This part carries the outer end of a winch's shaft and keeps a slack 0.8 mm cord on its spool. From the shaft's axis at the bearing's inner face (x forward, y up, z away from the motor), the 9 × 2.5 mm bearing, bonded in its seat, carries 84 N forward, and the 17 mm spool moves between z −4.9 and −15.1. The part stands on a plate at y −10 with M2.5 screws at x ±14, z −0.6. Toward the motor this plate, the motor's bracket, bends up with an inner radius of 2 mm to a face at z −15.4. The cord runs forward through (14.7, −3.5, −10.6). There a sprung rider, 5 mm square with a 4 mm stem and a 5 mm spring pressed to 5 mm long, follows it 4.5 mm down. From behind, a fork 1.5 mm thick reaches the spool at y 3.3 to 4.8, as far out as z −3.3, and slides 2 mm toward the motor. Twenty a year, indoors.

A slack cord escapes wherever it finds a gap wider than itself. The shroud's bore is therefore 17.4 mm, which leaves 0.2 mm round the flanges, a quarter of the cord. At the fork's slot this part can't do it alone: a square edge on the fork, at x −8.1, leaves a corner under the slot's roof that is 0.86 mm wide, and the cord can pass there. A lip on this part, 0.2 mm clear of the fork, would be 0.78 mm thick at its root and thinner below, too thin to print. The fork's designer is therefore asked to bevel that edge, from x −8.1 at its underside to x −7.4 at its top, which leaves less than 0.5 mm. Until the fork has this bevel, the cord can escape there.

Bearing seat, shroud and the rider's tower are one piece, so their positions don't depend on assembly. Such a shape, with crossing slots and pockets, suits powder-printed PA12. Printed holes aren't true enough for a bearing, so seat (9.03 mm) and shroud are reamed afterwards from the motor's side, with the part screwed to a jig. The bearing presses with 84 / (9 × 2.5) = 3.7 MPa.

The tower has a 5.4 mm square well for the rider, a round pocket for its spring and a 4.4 mm hole for its stem. A 3.2 mm wide slot lets the cord through. Another slot, 1.9 mm high and open toward the motor, admits the fork. Two ears, 2 mm thick, take the screws.

Under the bore, the plate's bend needs a notch. In a shroud as long as the spool's way, to z −15.1, it would be 1 mm high and leave only 0.3 mm of wall, where powder printing needs about 0.8 mm, and the reamer would tear it. The shroud therefore ends at z −14.4, where the groove of a released spool begins. That spool's 0.7 mm cheek then stands outside, but the gap at its rim is still 0.2 mm. So far from the motor, a notch 0.5 mm high clears the bend by 0.2 mm and leaves 0.8 mm of wall.

CAD program (CadQuery, mm):

```python
"""Spool guard. Carries the shaft's bearing, the tensioner and the release slide's fork. It shrouds the spool's flanges all round, so that a slack cord stays between them.
Origin on the axis, at the bearing's inner face; z away from the motor."""

import cadquery as cq

SIDES = (-1, 1)
PLAY = 0.2  # between printed pieces
LEAD = 0.3  # lead-in chamfers
BOND = 0.1  # by which the spring's pocket is narrower than the well, a side
M25_CLEAR = 2.9
DRIVE_CORD_D = 0.8
BOX_SEAM = 24
SPOOL_X, SPOOL_Z = -30, 19
MOTOR_Y = -12.5
BRACKET_T = 2
BRACKET_Z = 7
FOOT_W = 35
FOOT_PITCH = 28
FOOT_HOLE_Y = -29.3
SPOOL_Y, SPINDLE_L = -14.8, 15.1  # the shaft's free length between bracket and bearing
SPOOL_CHEEK = 0.7
SPOOL_GROOVE = 3.4
SPOOL_FLANGE = 4.1
BEARING_W = 2.5
BEARING_SEAT = 9.03
GUARD_D, GUARD_BORE, GUARD_EAR, GUARD_EAR_W = 20, 17.4, 2, 6
RELEASE_X = -44.5
RELEASE_T = 1.5
RELEASE_TRAVEL = 2
FORK_W = 1.5
FORK_PLAY = 0.1
TENSIONER_AT = (-15.3, -19.3, 15.5)
TENSIONER_W = 5
TENSIONER_HEAD = 2.7
TENSIONER_STEM = (4, 15)
TOWER_WALL = 1.1
TOWER_FRONT = -9.6
CORD_EYE = (3.2, 1.5)
TENSIONER_COIL = dict(wire=0.3, outside=5, free=13, fitted=5, turns=5)
SPOOL_L = SPOOL_CHEEK + SPOOL_GROOVE + SPOOL_FLANGE
SHROUD_L = SPINDLE_L - SPOOL_CHEEK  # ends where a released spool's groove begins
BEARING_Y = SPOOL_Y - SPINDLE_L
RELEASE_Z = BOX_SEAM - PLAY - RELEASE_T
FOOT_SCREWS = [(SPOOL_X + s * FOOT_PITCH / 2, FOOT_HOLE_Y) for s in SIDES]


def block(x, y, z, plane="XY"):
    """A box between two values on each axis."""
    return (
        cq.Workplane(plane)
        .workplane(offset=z[0])
        .center(x[0], y[0])
        .box(x[1] - x[0], y[1] - y[0], z[1] - z[0], centered=False)
    )


def middle(thickness):
    return -thickness / 2, thickness / 2


FORK_Y = (SPOOL_Y - RELEASE_TRAVEL - SPOOL_L - FORK_PLAY, SPOOL_Y - RELEASE_TRAVEL - SPOOL_L + SPOOL_FLANGE + FORK_PLAY)  # the gap that takes the spool's flange

foot, ear = BRACKET_Z + BRACKET_T - SPOOL_Z, BEARING_Y - FOOT_HOLE_Y
boxed = cq.Plane(origin=(-SPOOL_X, -SPOOL_Z, BEARING_Y), xDir=(1, 0, 0), normal=(0, 1, 0))
tower = cq.Plane(origin=boxed.toWorldCoords(TENSIONER_AT), xDir=(1, 0, 0), normal=(0, 1, 0))
well, roof = TENSIONER_W + 2 * PLAY, TENSIONER_HEAD + TENSIONER_COIL["fitted"]
back, front, floor = SPOOL_X - TENSIONER_AT[0], TOWER_FRONT - TENSIONER_AT[0], BRACKET_Z + BRACKET_T + PLAY - TENSIONER_AT[2]

guard = (
    cq.Workplane("XY")
    .workplane(offset=-SHROUD_L)
    .moveTo(GUARD_D / 2, 0)
    .threePointArc((0, GUARD_D / 2), (-GUARD_D / 2, 0))
    .lineTo(-GUARD_D / 2, foot)
    .lineTo(GUARD_D / 2, foot)
    .close()
    .extrude(SHROUD_L + BEARING_W)
    .union(block(middle(FOOT_W), (foot, foot + GUARD_EAR), (ear - GUARD_EAR_W / 2, BEARING_W)))
    .union(block((back, front), middle(well + 2 * TOWER_WALL), (floor, roof + TOWER_WALL), tower))
    .cut(cq.Workplane("XY").circle(GUARD_BORE / 2).extrude(-SPINDLE_L))
    .cut(block(middle(FOOT_W), (foot, foot + BRACKET_T / 4), (-SPINDLE_L, BRACKET_T - SPINDLE_L)))  # clears the bracket's bend and leaves 0.8 under the bore
    .cut(block(middle(well), middle(well), (floor, TENSIONER_HEAD), tower))
    .cut(cq.Workplane(tower).circle(well / 2 - BOND).extrude(roof))
    .cut(cq.Workplane(tower).circle(TENSIONER_STEM[0] / 2 + PLAY).extrude(TENSIONER_STEM[1]))
    .cut(block((back, front), middle(CORD_EYE[0]), (-DRIVE_CORD_D, CORD_EYE[1] - DRIVE_CORD_D / 2), tower))  # the cord is threaded through before the guard slides on
    .cut(block((RELEASE_X, SPOOL_X), (FORK_Y[0] - FORK_W - PLAY, MOTOR_Y), (RELEASE_Z - PLAY, BOX_SEAM), boxed))  # the fork fills this slot once its edge is bevelled; until then the cord can escape here
    .faces(">Z")
    .workplane(origin=(0, 0, BEARING_W))
    .cskHole(BEARING_SEAT, BEARING_SEAT + 2 * LEAD, 90, depth=BEARING_W)
)
screws = (
    cq.Workplane("ZX")
    .workplane(offset=foot)
    .pushPoints([(ear, x - SPOOL_X) for x, y in FOOT_SCREWS])
    .circle(M25_CLEAR / 2)
    .extrude(GUARD_EAR)
)

result = guard.cut(screws)
```
